- Part: the pressure tube round a vehicle's payload computers.
- Outside: 323.85 diameter, flush with its neighbours.
- Ends: two rings with shoulders 360 apart. Each enters 38. The first 16 of its collar are 310.9 across and take eight M6 screws, 11 from the shoulder and 45 degrees apart, the first 22.5 degrees from the top; the rest is 308.4 and carries two O-rings.
- Inside: a 298 plate on one ring must fit, and so must a tray 238 wide.
- Lifting: a rubber-lined band, 50 wide, grips the tube 230 from its front end and carries up to 7.8 kN.
- Sea: 600 m, 6.0 MPa, salt water. The sea also presses the rings on the tube's ends with 500 kN.
- Quantity: 12 a year. Tooling for a special section can't be paid for.

The outside diameter is that of standard 12 in pipe, so a sawn length of 6061-T6 needs no turning on its skin. The 10.3 mm wall leaves a 303 mm bore, which passes the plate.

Both ends are faced and bored to 308.5 mm, 51 deep. The first 16.5 mm is opened to 311 mm, with a ramp behind it, so that the O-rings don't scrape over the screw holes. Eight countersunk M6 screws hold each ring. Even a pipe 2.4 mm over size with a wall 12.5% thin has a 308.2 mm bore, so the seal bore still cleans up.

The counterbore is the weak ring: 7.7 mm of wall, not backed by the collar for 13 mm. There the sea makes 6.0 x 162 / 7.7 = 126 MPa, against 240 MPa yield. On the end faces 500 kN presses with about 85 MPa. The skin stays plain where the band grips.

The part in build123d (millimetres):

```python
"""Processor hull."""

import math
from build123d import *

HULL_D = 323.85
R = HULL_D / 2
PROCESSOR_L = 460
CLEAR = {2.5: 2.9, 3: 3.4, 4: 4.5, 5: 5.5, 6: 6.6, 8: 9, 10: 11}
COUNTERSUNK = 2.24  # ISO 10642 head, in diameters
LAND = 50
COLLAR_R = 154.25
COLLAR_SCREW_Z = 11
SCREW_STEP, SCREW_LAND = 1.25, 16  # a collar's screws sit on a wider land, so that its O-rings pass clear of their holes
COLLAR_ANGLES = [22.5 + 45 * k for k in range(8)]
LEAD = 2  # lead-ins for O-rings, at 30 degrees
LEAD_R = LEAD * math.tan(math.radians(30))
RAMP_Z, RAMP = SCREW_LAND + 0.5, SCREW_STEP / math.tan(math.radians(30))  # from the screws' land down to the seal bore
HULL_WALL = 10.3
COUNTERBORE = 51
SUNK = 0.3  # countersunk heads lie this far under the skin
DOWN = (Align.CENTER, Align.CENTER, Align.MAX)
CUT = Mode.SUBTRACT


def polar(r, angle):
    return r * math.cos(math.radians(angle)), r * math.sin(math.radians(angle))


def radial(angle, r=0, z=0):
    """On a round piece: z points outward, x along the piece's axis."""
    return Plane(origin=(*polar(r, angle), z), x_dir=(0, 0, 1), z_dir=(*polar(1, angle), 0)).location


def figure(points, plane=Plane.XY):
    """A closed outline. A third number makes the way to that point an arc of that radius, anticlockwise if positive."""
    with BuildSketch(plane) as sketch:
        with BuildLine():
            for a, b in zip(points, [*points[1:], points[0]]):
                if len(b) > 2:
                    RadiusArc(a[:2], b[:2], -b[2])
                else:
                    Line(a[:2], b)
        make_face()
    return sketch.sketch


def back(points):
    """The same way, walked from its other end."""
    return [(*p[:2], -q[2]) if len(q) > 2 else p[:2] for p, q in zip(points[::-1], [(), *points[:0:-1]])]


def turned(outside, inside=None, mode=Mode.ADD):
    """Revolves the wall between two profiles of (radius, z), both running toward +z."""
    inside = inside or [(0, p[1]) for p in (outside[0], outside[-1]) if p[0]]
    revolve(figure([*outside, *back(inside)], Plane.XZ), Axis.Z, mode=mode)


def bore(d, depth, above=0):
    with Locations((0, 0, above)):
        Cylinder(d / 2, depth + above, align=DOWN, mode=CUT)


def countersunk(d, depth, above=1):
    """Seat and clearance hole of an ISO 10642 screw whose top lies at the origin."""
    r = COUNTERSUNK * d / 2
    with Locations((0, 0, above)):
        Cone(CLEAR[d] / 2, r + above, r + above - CLEAR[d] / 2, align=DOWN, mode=CUT)
    bore(CLEAR[d], depth)


def collar_mouth(r, depth, bore_r):
    """What takes a ring's collar: the O-rings pass the screws' holes loose, and a ramp beyond them leads into the seal bore."""
    return [(r + SCREW_STEP + LEAD_R / 2, 0), (r + SCREW_STEP, LEAD / 2), (r + SCREW_STEP, RAMP_Z), (r, RAMP_Z + RAMP), (r, depth), (bore_r, depth)]


def mirrored(points, z=0):
    """The same profile, running forward from z."""
    return [(r, z - h) for r, h in points[::-1]]


def tube_inside(length, bore_r, seal_r, depth):
    mouth = collar_mouth(seal_r, depth, bore_r)
    return [*mouth, *mirrored(mouth, length)]


def tube_screws(length, r, angles=COLLAR_ANGLES):
    return [radial(a, r - SUNK, z) for z in (COLLAR_SCREW_Z, length - COLLAR_SCREW_Z) for a in angles]


def hull_tube(module_l, wall):
    """12 in pipe, bored at both ends for the rings' collars."""
    length = module_l - 2 * LAND
    turned([(R, 0), (R, length)], tube_inside(length, R - wall, COLLAR_R, COUNTERBORE))
    with Locations(*tube_screws(length, R)):
        countersunk(6, 12)


with BuildPart() as tube:
    hull_tube(PROCESSOR_L, HULL_WALL)

result = tube.part
```
